The stepper that pans a robot's camera has to hang beside the pan bearings and move to tension its toothed belt. Take the pan axis as datum. A boss 48 mm across, with a flat 20 mm from the axis on the motor's side, has three M3 threads at 20 mm radius, at 30°, 150° and 270°, and holds a 32 mm bearing flush with its lower face, which this part must keep in. The bearing's inner ring and a pulley collar, up to 23.8 mm across, turn in the middle. The stepper is 35 mm square, its corners cut off by 3.5 mm, with a 22 mm pilot and M3 threads on a 26 mm square, 38.6 mm away at 90°; it needs 0.8 mm of travel either way. Everything sits in a 118 mm bore, with the pulley's teeth 7 mm below the boss. The belt pulls 25 N. Dry, 100 a year.

One flat plate can do all three jobs: carry the motor, slide, and retain the bearing. At 3 mm thick, 5052 is stiff enough for a belt pull of 25 N, and the laser cuts every hole, so no machining follows. The 28 mm centre hole is smaller than the bearing by 2 mm all round; at either end of the slide at least 1.2 mm still covers the outer ring, and the turning parts stay clear. Three slots, 3.4 mm wide and 1.6 mm longer than that, run toward the motor and give the belt its 0.8 mm either way. The plate is round over the boss and 35 mm wide over the motor, with 5 mm corners that stay about 0.6 mm off the bore at the outermost setting. Its thickness leaves 4 mm above the pulley for screw heads.

CAD program (build123d, mm):

```python
"""Pan motor plate. Carries the pan stepper and keeps the lower bearing in. It slides to tension the belt; the driver reaches its screws through the pulley"""

from math import cos, pi, radians, sin, sqrt
from build123d import *

CLEAR = {2: 2.4, 2.5: 2.9, 3: 3.4, 4: 4.5, 5: 5.5, 6: 6.6, 8: 9}
BOSS_D = 48
BOSS_SCREW_R = 20
STEPPER_W = 35
STEPPER_HOLES = 26
STEPPER_PILOT = 22
PINION_TEETH = 16
PAN_TEETH = 80
PAN_BELT = 184


def square_of(side):
    return [(x * side / 2, y * side / 2) for x in (-1, 1) for y in (-1, 1)]


def belt_centres(length, teeth):
    """Centre distance of a GT2 belt between the pinion and a wheel of so many teeth."""
    free, step = length - (teeth + PINION_TEETH), (teeth - PINION_TEETH) * 2 / pi
    return (free + sqrt(free * free - 2 * step * step)) / 4


PAN_CENTRES = belt_centres(PAN_BELT, PAN_TEETH)
BOSS_SCREWS, LIP_D = [(BOSS_SCREW_R * cos(radians(a)), BOSS_SCREW_R * sin(radians(a))) for a in (30, 150, 270)], 28
MOTOR_PLATE_T, PAN_TAKE_UP = 3, 1.6

with BuildPart() as plate:
    with BuildSketch() as shape:
        Circle(BOSS_D / 2 + 2.5)
        with Locations((0, PAN_CENTRES - 10)):
            RectangleRounded(STEPPER_W, STEPPER_W + 20, 5)
        Circle(LIP_D / 2, mode=Mode.SUBTRACT)
        with Locations((0, PAN_CENTRES)):
            Circle(STEPPER_PILOT / 2 + 0.2, mode=Mode.SUBTRACT)
            with Locations(*square_of(STEPPER_HOLES)):
                Circle(CLEAR[3] / 2, mode=Mode.SUBTRACT)
        with Locations(*BOSS_SCREWS):
            SlotCenterToCenter(PAN_TAKE_UP, CLEAR[3], rotation=90, mode=Mode.SUBTRACT)
    extrude(amount=MOTOR_PLATE_T)

result = plate.part
```
